- Job: shut in the encoder at the back of a servo motor and carry the outlet of its lead.
- Datum: the face that meets the rear shield, and the shaft axis; x right, y up, seen from the shaft end.
- Shield: spigot for a 66.5 bore, 4 long, its O-ring 1 to 3 from the face. Outline 80 square, sides 52 wide between corner recesses. M3 screws at (22, 36) and every 90°.
- A 10 mm driver must pass along the lines at (±31.8, ±31.8).
- Encoder: 42 across, reaching 24.3 behind. Its upward socket, 30.5 above the axis and 18.3 behind, takes a 9 x 4 plug from above.
- Outlet: seat 41 above the axis, for an outlet 22 wide on a gasket 25 wide, from 4 to 23 behind; M2.5 screws 13.5 behind at x = ±8, 5 mm engaged. Its gasket's collar, 6.4 x 14, lines the opening.
- Length available: 44 behind.
- Washing down, IP65; 30,000 a year.

A closed cup with a flange, ribs and a seat on one side is a die casting in A380. The mould opens along the axis, and a slide forms the plug's window from above, narrowing inward so that it draws out. Only the joint face, the 66.5 bore, the seat and the holes are machined.

The cup is 28 long with a 2.2 end wall, which leaves 1.5 behind the encoder. The flange is 5.5 thick under the four screw heads.

Ribs at 4 mm pitch run back from the flange, 2.5 wide at the root and 1.8 at the end. They reach 39.6 from the axis, inside the 80 square. The blocks on the diagonals are hollowed to follow the corner recesses, so the driver passes.

The outlet's seat is a heavy lump, so a slot 22 x 2.6 and 6 deep cores it from the joint face. Its M2.5 threads are 6 deep for 5 of screw.

The part in CadQuery (millimetres):

```python
"""Encoder cover. The part is built on the brief's datum, with z toward the shaft end.
Names in _x, and the outlet's front, are places along the motor from its mounting face, where the joint face lies at -111; the motor's y is the part's x."""

import cadquery as cq
from math import hypot, radians, tan

frame = 80
side_width = 52  # each side, between two corner recesses
recess_radius = 6
tie_out, tie_across = 36, 22  # four M3 tie screws at each end, in a pinwheel
m3_clear = 3.4
lead_in = 0.5
stock = 0.5  # on the machined faces of the castings
draft, core_draft = 1, 3
front_thick = 10
housing_long = 95
housing_x = -front_thick
port_radius = 2
rear_x = housing_x - housing_long
rear_thick = 6
cover_register_d, cover_spigot_long = 66.5, 4
cover_x = rear_x - rear_thick
cover_long, cover_flange, cover_edge = 28, 5.5, 1.5
cover_wall = 2.2
cup_d, cup_draft = 70.6, 1.5
rib_count, rib_pitch = 9, 4
rib_root, rib_end = (2.5, 39.6), (1.8, 38.5)  # width and reach
rib_long, rib_arch = 26, 320  # the ribs end on an arch of this radius
corner_from, corner_reach = 22, 30.5
pad_width, pad_high, pad_long = 25, 41, 24
pad_thread, pad_drill = 6, 6.8
signal_port_x, signal_port = -129.3, (6.4, 14)  # over the encoder's socket
pad_slot, pad_slot_y = (22, 2.6, 6), 36.8  # cores out the seat: width, height, depth
hood_screw_y = 8
signal_hood = dict(front=-115, screws=(9.5,))


def slope(high, degrees):
    return high * tan(radians(degrees))


def pinwheel():
    return [(tie_across, tie_out), (-tie_out, tie_across), (-tie_across, -tie_out), (tie_out, -tie_across)]


def turned(points):
    """Half a lengthwise section from (radius, z) points, revolved about Z."""
    return cq.Workplane("XZ").polyline(points).close().revolve(360, (0, 0, 0), (0, 1, 0))


def rounded(width, height, radius):
    return cq.Sketch().rect(width, height).vertices().fillet(radius)


def band_outline(z=0, inset=0):
    """The outline that housing, shields and cover share: a square with a recess at each fixing screw."""
    half, side = frame / 2 - inset, side_width / 2 - inset
    points = [
        (half, -side), (half, side), (side, side), (side, half),
        (-side, half), (-side, side), (-half, side), (-half, -side),
        (-side, -side), (-side, -half), (side, -half), (side, -side),
    ]
    band = cq.Wire.makePolygon([cq.Vector(x, y, z) for x, y in points], close=True)
    inner = [v for v in band.Vertices() if hypot(v.X, v.Y) < half]
    return band.fillet2D(recess_radius + inset, inner)


signal_screws = [(signal_hood["front"] - back, way * hood_screw_y) for back in signal_hood["screws"] for way in (1, -1)]


def tapped_hole(d, pitch, thread, drill, point=118):
    """A blind hole along Z: the thread at its major diameter, the core hole beyond it, the drill's point."""
    core = (d - pitch) / 2
    return turned([
        (0, 0), (d / 2, 0), (d / 2, -thread), (core, -thread),
        (core, -drill), (0, -drill - slope(core, 90 - point / 2)),
    ])


def deck(high, x0):
    """The plane of an outlet's seat on a piece whose own z = 0 lies at x0; its coordinates are the motor's x and y."""
    return cq.Plane(origin=(0, high, -x0), xDir=(0, 0, 1), normal=(0, 1, 0))


cover_bore = [
    (cover_register_d / 2 + lead_in, 0),
    (cover_register_d / 2, -lead_in * 1.5),
    (cover_register_d / 2, -cover_spigot_long - 0.5),
    (cover_register_d / 2 - 1, -cover_spigot_long - 1.5),
]


def cover_rib(root, across):
    (root_wide, root_reach), (end_wide, end_reach) = rib_root, rib_end
    return (
        cq.Workplane("XY", origin=(0, 0, root))
        .moveTo((root_reach + 25) / 2, across)
        .slot2D(root_reach - 25, root_wide)
        .workplane(offset=-rib_long - 0.1 - root)
        .moveTo((end_reach + 25) / 2, across)
        .slot2D(end_reach - 25, end_wide)
        .loft(ruled=True)
    )


def cover_room():
    mouth, floor = (cover_register_d - stock) / 2, cover_wall - cover_long
    room = turned([(0, stock), (mouth, stock), (mouth - slope(stock - floor, 2), floor), (0, floor)])
    return room.faces("<Z").edges().fillet(1)


def cover_port():
    """The window for the encoder's plug, which a slide forms from outside."""
    return (
        cq.Workplane(deck(pad_high, cover_x))
        .pushPoints([(signal_port_x, 0)])
        .placeSketch(rounded(*signal_port, port_radius))
        .extrude(-12, taper=core_draft)
    )


def cover_casting():
    root = cover_edge - cover_flange
    arch = cq.Workplane("YZ", origin=(0, 0, rib_arch - rib_long)).circle(rib_arch).extrude(frame, both=True)

    side = [cover_rib(root, (k - rib_count // 2) * rib_pitch) for k in range(rib_count)]
    ribs = [
        rib.rotate((0, 0, 0), (0, 0, 1), angle).val()
        for angle, row in ((0, side), (90, [side[0], side[-1]]), (180, side), (270, side))
        for rib in row
    ]
    casting = cq.Workplane(obj=cq.Compound.makeCompound(ribs)).intersect(arch)

    # a block on each diagonal, flush with the corner recess
    middle, width = (corner_from + corner_reach) / 2, corner_reach - corner_from
    recess_at = side_width / 2 + recess_radius
    recess = (
        cq.Workplane("XY", origin=(recess_at, recess_at, root))
        .circle(recess_radius + 0.3)
        .extrude(-rib_long - root, taper=-draft)
    )
    block = (
        cq.Workplane("XY", origin=(0, 0, root))
        .pushPoints([(middle, middle)])
        .placeSketch(rounded(width, width, 1.2))
        .extrude(-rib_long - 0.1 - root, taper=draft)
        .cut(recess)
        .intersect(arch)
    )

    band = cq.Solid.makeLoft([band_outline(stock), band_outline(-cover_flange, slope(cover_flange + stock, draft))])
    flange = cq.Workplane(obj=band).faces("<Z").edges().fillet(cover_edge)
    cup = (
        cq.Workplane("XY", origin=(0, 0, root))
        .circle(cup_d / 2)
        .extrude(-cover_long - root, taper=cup_draft)
        .faces("<Z")
        .edges()
        .fillet(cover_edge)
    )

    # seat of the signal outlet
    seat = (
        cq.Workplane("XY", origin=(0, 0, stock))
        .pushPoints([(0, pad_high + 1.5 * stock - 7)])
        .placeSketch(rounded(pad_width + 0.6, 14, 1))
        .extrude(-pad_long - stock, taper=draft)
    )
    slot = (
        cq.Workplane("XY", origin=(0, pad_slot_y, stock))
        .slot2D(*pad_slot[:2])
        .extrude(-pad_slot[2] - stock, taper=core_draft)
    )

    casting = casting.union(flange).union(cup).union(seat)
    for corner in (block, block.mirror("YZ"), block.mirror("XZ"), block.rotate((0, 0, 0), (0, 0, 1), 180)):
        casting = casting.union(corner)
    return casting.cut(slot).cut(cover_room())


joint = turned([(0, 2), (frame, 2), (frame, 0), *cover_bore, (0, cover_bore[-1][1])])
seat_trim = cq.Workplane("XY", origin=(0, pad_high, 0)).box(frame, 5, frame, centered=(True, False, True))
tie_holes = cq.Workplane("XY").pushPoints(pinwheel()).circle(m3_clear / 2).extrude(-cover_flange)
hood_hole = tapped_hole(2.5, 0.45, pad_thread, pad_drill, 140).val()
hood_holes = (
    cq.Workplane(deck(pad_high, cover_x))
    .pushPoints(signal_screws)
    .eachpoint(lambda place: hood_hole.moved(place), True)
)

cover = (
    cover_casting()
    .cut(joint)
    .cut(seat_trim)
    .cut(cover_port())
    .cut(tie_holes)
    .cut(hood_holes)
)

result = cover
```
